This ring clamps the air cap on the front of a paint spray gun. The painter slackens it by hand, often with fingers wet with thinner, turns the cap to a new angle and tightens it again.

Take the front end of the head's thread as datum. The thread is M33 × 1 and runs 8.5 mm back. From 10 mm back the neck is plain and 32.5 mm across, and the ring must not reach it. The cap has a rim 31.6 mm across whose front shoulder lies 7.5 mm ahead of the datum. The cap is 30 mm across for 2 mm ahead of that shoulder.

If the full 7 bar line pressure reaches the cap, it pushes forward with about 550 N. We need 20,000 a year. Paint and thinner get on everything here.

The ring has to pull the cap's shoulder back and still let the cap turn when slack. A 1.5 mm lip with a 30.4 mm hole does both: it clears the 30 mm nose and catches the rim all round. At 550 N the lip sees 550 / (π × 32 × 1.5) = 3.6 MPa in shear.

Behind the lip the bore is 32 mm, clear of the rim, and then threaded M33 × 1 behind a relief groove. The ring is 18.5 mm long. That covers the whole male thread and leaves 0.5 mm before the plain neck for tightening.

I turn it in free-cutting brass, which bears thinner and runs well on the thread. Tube stock saves boring out the middle. The wall is 2.0 mm at the relief. For wet fingers there is a raised band, 38.5 mm across and 5.5 mm wide, with a straight knurl of 96 grooves.

CAD program (CadQuery, mm):

```python
"""Retaining ring. z runs back from its front face, which lies 9 mm ahead of the datum once tight."""

import cadquery as cq

STOCK = 1
KNURL = 0.3
M33 = (33, 1)


def collar(d, z0, z1, edge=0.3):
    """A round with both edges broken."""
    return [(d - 2 * edge, z0), (d, z0 + edge), (d, z1 - edge), (d - 2 * edge, z1)]


RING_LENGTH, RING_LIP, RING_RELIEF = 18.5, 1.5, (6, 33.4, 2)  # grooves: place, diameter, width
RING_KNURL = (38.5, 7, 12.5, 96)  # knurls: diameter, from, to, teeth
RING = [(36, 0), (37, 0.5), *collar(*RING_KNURL[:3], 0.4), (37.2, 17), (35, RING_LENGTH)]
RING_BORE = [(30.4, -1), (30.4, RING_LIP), (32, RING_LIP), (32, RING_LENGTH)]


def turned(outline):
    points = [(0, outline[0][1]), *[(d / 2, z) for d, z in outline], (0, outline[-1][1])]
    return cq.Workplane("XZ").polyline(points).close().revolve(360, (0, 0, 0), (0, 1, 0))


def knurl(d, z0, z1, teeth):
    """The grooves of a straight knurl."""
    tooth = cq.Workplane("XY").polyline([(-KNURL, 0), (0.1, -0.5), (0.1, 0.5)]).close().extrude(z1 - z0)
    return cq.Workplane("XY", origin=(0, 0, z0)).polarArray(d / 2, 0, 360, teeth).eachpoint(tooth.val())


place, diameter, width = RING_RELIEF
relief = cq.Workplane("XY", origin=(0, 0, place - width / 2)).circle(diameter / 2).extrude(width)
thread = cq.Workplane("XY", origin=(0, 0, place)).circle(M33[0] / 2).extrude(RING_LENGTH - place + STOCK)

result = (
    turned(RING)
    .edges(cq.selectors.NearestToPointSelector((0, 0, 17)))
    .fillet(2)
    .cut(knurl(*RING_KNURL))
    .cut(turned(RING_BORE))
    .cut(relief)
    .cut(thread)
)
```
